We need the floor of a small quadcopter; everything else is built on it. Datum: the aircraft's centre, x forward.

- Arm roots lie on top, held by M3 screws from below at (±27, ±18) and (±36, ±10). Each arm brings 25 N of lift from a motor at (±96.5, ±111.5).
- M3 screws for 6 mm posts pass at (70, ±16) and (−88, ±9.7).
- Two circuit boards sit on soft dampers on four M3 screws, 30.5 mm square. These screws must stay put when the nuts on top are undone. Allow also for small boards on a 20 mm square, M2.
- Two upright camera plates stand in it by tabs 4.4 x 2 mm at (50, ±10.5) and (78, ±10.5).
- A transmitter 29 mm wide is tied down at x = −64 by a 3 mm cable tie passing underneath.

A 2 kg load may pull at the centre. Mass matters. Outdoor use; 3,000 a year.

The plate ties four arms together and locates nearly everything else, so it is one flat piece: 2.5 mm aluminium 7075-T6, laser cut, tapped and anodised. Flat sheet needs no tooling, and this alloy takes a hard landing without bending easily.

The outline follows the loads. It is about 47 mm wide at the arm roots and narrows elsewhere. Behind them a 23 mm waist, narrower than the transmitter, keeps the cable tie under the transmitter. Three windows on the centre line and a 14 mm bore take out metal between the fixings.

The board screws are threaded into the plate itself. At 0.5 mm pitch, 2.5 mm gives five threads, enough to tighten each screw so that it stands as a stud while its nut is undone. The other M3 holes are 3.2 mm clear, and the small pattern has 2.2 mm holes.

The tab slots are 4.6 x 2.2 mm, 0.2 mm over the tabs, with relieved corners so that square tabs seat fully.

The model, in CadQuery:

```python
"""Bottom plate."""

import math
import cadquery as cq

BOTTOM_T = 2.5
SIDE_T = 2
NOSE_POST, TAIL_POST = (70, 16), (-88, 9.7)
ROOT_OUTER, ROOT_INNER = (27, 18), (36, 10)  # the two screws of the front left arm
M3_CLEAR = 3.2
M2_CLEAR = 2.2
STACK, SMALL_STACK = 30.5, 20  # standard flight stack patterns, M3 and M2
CORNER_R = 1.5
SLOT_RELIEF_R = 0.5
TAB_PLAY = 0.2
BOTTOM_EDGE = [(84.5, 5, 4), (83, 13, 8), (75, 20, 8), (66, 20.3, 4), (60, 14.5, 4), (46, 14.5, 3), (32, 24, 3), (19, 19.5, 8), (13, 19.2, 8), (8, 17.3, 12),
               (-8, 17.3, 12), (-13, 19.2, 8), (-19, 19.5, 8), (-32, 24, 3), (-47, 11.5, 5), (-70, 11.5, 3), (-76, 14.6, 3), (-91, 14.2, 3), (-94, 7, 3)]
BOTTOM_WINDOWS = [[(45, 0), (49, 6), (74, 6), (77, 0)], [(-44, 0), (-48, 4.5), (-58, 4.5), (-61, 0)], [(-68, 0), (-71, 5), (-84, 5), (-88, 0)]]
BOTTOM_BORE = 14
CAMERA_W = 19  # standard micro camera, M2 pivots
TAB_L = 4.4
BOTTOM_TABS = (50, 78)


def both_sides(*spots):
    return [(x, side * y) for x, y in spots for side in (1, -1)]


def aft(spot):
    return (-spot[0], spot[1])


def whole(half):
    """The corners of a figure that is symmetric about X, from those of its left half."""
    return [*half, *[(c[0], -c[1], *c[2:]) for c in reversed(half) if c[1]]]


def figure(corners, radius=CORNER_R):
    """A polygon with rounded corners, as a closed wire ready to extrude."""
    outline = cq.Workplane("XY")
    for i, corner in enumerate(corners):
        before, after = corners[i - 1], corners[(i + 1) % len(corners)]
        r, at = corner[2] if len(corner) > 2 else radius, cq.Vector(*corner[:2])
        back, on = (cq.Vector(*before[:2]) - at).normalized(), (cq.Vector(*after[:2]) - at).normalized()
        half = math.acos(back.dot(on)) / 2
        start, end = at + back * (r / math.tan(half)), at + on * (r / math.tan(half))
        middle = at + (back + on).normalized() * (r / math.sin(half) - r)
        outline = outline.lineTo(start.x, start.y) if i else outline.moveTo(start.x, start.y)
        outline = outline.threePointArc((middle.x, middle.y), (end.x, end.y))
    return outline.close()


def tab_slots(places):
    """Cutters for the camera plates' tabs, relieved at their corners."""
    y = (CAMERA_W + SIDE_T) / 2
    relief_x = (TAB_L + TAB_PLAY) / 2 - SLOT_RELIEF_R
    slots = (
        cq.Workplane("XY")
        .pushPoints(both_sides(*[(x, y) for x in places]))
        .rect(TAB_L + TAB_PLAY, SIDE_T + TAB_PLAY)
        .extrude(BOTTOM_T)
    )
    reliefs = (
        cq.Workplane("XY")
        .pushPoints(both_sides(*[(x + dx, y) for x in places for dx in (-relief_x, relief_x)]))
        .slot2D(SIDE_T + TAB_PLAY + 2 * SLOT_RELIEF_R, 2 * SLOT_RELIEF_R, 90)
        .extrude(BOTTOM_T)
    )
    return slots.union(reliefs)


STACK_HOLES = both_sides((STACK / 2, STACK / 2), (-STACK / 2, STACK / 2))
LONG_POSTS = both_sides(NOSE_POST, TAIL_POST)
SHORT_POSTS = both_sides(ROOT_INNER, aft(ROOT_OUTER))
PRESS_NUTS = both_sides(ROOT_OUTER, aft(ROOT_INNER))

plate = figure(whole(BOTTOM_EDGE)).extrude(BOTTOM_T)
for window in BOTTOM_WINDOWS:
    plate = plate.cut(figure(whole(window)).extrude(BOTTOM_T))
plate = plate.cut(tab_slots(BOTTOM_TABS))

holes = (
    cq.Workplane("XY")
    .circle(BOTTOM_BORE / 2)
    .pushPoints([*LONG_POSTS, *SHORT_POSTS, *PRESS_NUTS])
    .circle(M3_CLEAR / 2)
    .pushPoints(STACK_HOLES)  # tapped M3: the stack screws are drawn tight in the plate, and stand as studs
    .circle(1.5)
    .rarray(SMALL_STACK, SMALL_STACK, 2, 2)
    .circle(M2_CLEAR / 2)
    .extrude(BOTTOM_T)
)

result = plate.cut(holes)
```
